Design a one-piece cover for the upper pole of an indoor robot; it slides down over the 31.75 mm pole during assembly. It stands on a ring whose top face is the datum, and another ring lies on it 300 mm higher. Both rings are 62 mm across and have a 50 mm hub that enters the cover, 12 mm up from below and 4 mm down from above, each with four slots 2.4 mm wide at 45 degrees to the front; the cover must not turn on them. A band bored 110 mm clamps round it from 192 to 231 mm up and carries a speakerphone, about 4 N hung 73 mm ahead of the pole. It is on show, in the company's colour, and 100 are needed a year.

The band fixes the outside at 110 mm. I print the cover upright in coloured PETG with a 2 mm wall and ends rounded to 29 mm, so it needs no paint.

Both ends have a 50.6 mm mouth for the ring's hub. Inside each end stand four ribs, 1.8 mm thick, at 45 degrees. Their inner edges lie on a 32.3 mm circle, so they ride on the pole and centre the cover, and they drop into the hubs' 2.4 mm slots, which stops it turning under the speakerphone.

Printing sets the rest. The upper end is thickened inside to a sloping roof, and the upper ribs have 45 degree undersides. The roof rises at only 37 degrees from level, flatter than the usual 45 degree limit, so I print the top 25 mm in 0.15 mm layers: each then steps in by 0.15 / tan 37° = 0.2 mm, as a 45 degree slope does in 0.2 mm layers. So neither needs support. Only the foot does. The speakerphone's pull is about 0.3 N m, little for a closed tube this wide.

The model, in build123d:

```python
"""Long capsule."""

from build123d import *

COVER_D = 110
COVER_END_R = 29
COVER_WALL = 2
LONG_L = 300
MOUTH_D = 50.6
POLE_HOLE_D = 32.3
RIB_T = 1.8
FOOT_RIB_L = 34
Z = Vector(0, 0, 1)
UPRIGHT = (Align.CENTER, Align.CENTER, Align.MIN)
CUT = Mode.SUBTRACT


def peg(places, way, d, length, mode=Mode.ADD):
    """Cylinders that start at the places and run along way."""
    with Locations(*[Plane(place, z_dir=way).location for place in places]):
        Cylinder(d / 2, length, align=UPRIGHT, mode=mode)


def outline(corners, plane=Plane.XY):
    """A polygon; a corner with a third number is rounded to that radius."""
    with BuildSketch(plane) as sketch:
        Polygon(*[corner[:2] for corner in corners], align=None)
        for corner in corners:
            if len(corner) > 2:
                fillet(sketch.vertices().sort_by_distance((*corner[:2], 0))[0], corner[2])
    return sketch.sketch


def turned(profile, mode=Mode.ADD):
    """A profile of (radius, z) corners, revolved about z."""
    revolve(outline(profile, Plane.XZ), Axis.Z, mode=mode)


def capsule_side(z0, z1, inset=0):
    r, corner = COVER_D / 2 - inset, COVER_END_R - inset
    return [(0, z0 + inset), (r, z0 + inset, corner), (r, z1 - inset, corner), (0, z1 - inset)]


def pole_ribs(end, length, reach, slope=0):
    """Leaves four ribs standing in a cover's room: they ride on the pole and key into the rings."""
    r = POLE_HOLE_D / 2
    side_view = outline([(r, end), (reach, end), (reach, end + length - slope * (reach - r)), (r, end + length)], Plane.XZ)
    for k in range(4):
        extrude(Rot(0, 0, 45 + 90 * k) * side_view, RIB_T / 2, both=True, mode=CUT)


def steep_roof(top):
    """Thickens a capsule's upper end, so that it prints without support."""
    turned([(MOUTH_D / 2 - 1, top - COVER_WALL), (COVER_D / 2, top - 25), (COVER_D / 2, top)], CUT)


with BuildPart() as room:
    turned(capsule_side(0, LONG_L, COVER_WALL))
    steep_roof(LONG_L)
    peg([(0, 0, -1)], Z, MOUTH_D, LONG_L + 2)
    pole_ribs(0, FOOT_RIB_L, COVER_D / 2)
    pole_ribs(LONG_L - 0.5, -14, COVER_D / 2, 1)
with BuildPart() as capsule:
    turned(capsule_side(0, LONG_L))
    add(room.part, mode=CUT)

result = capsule.part
```
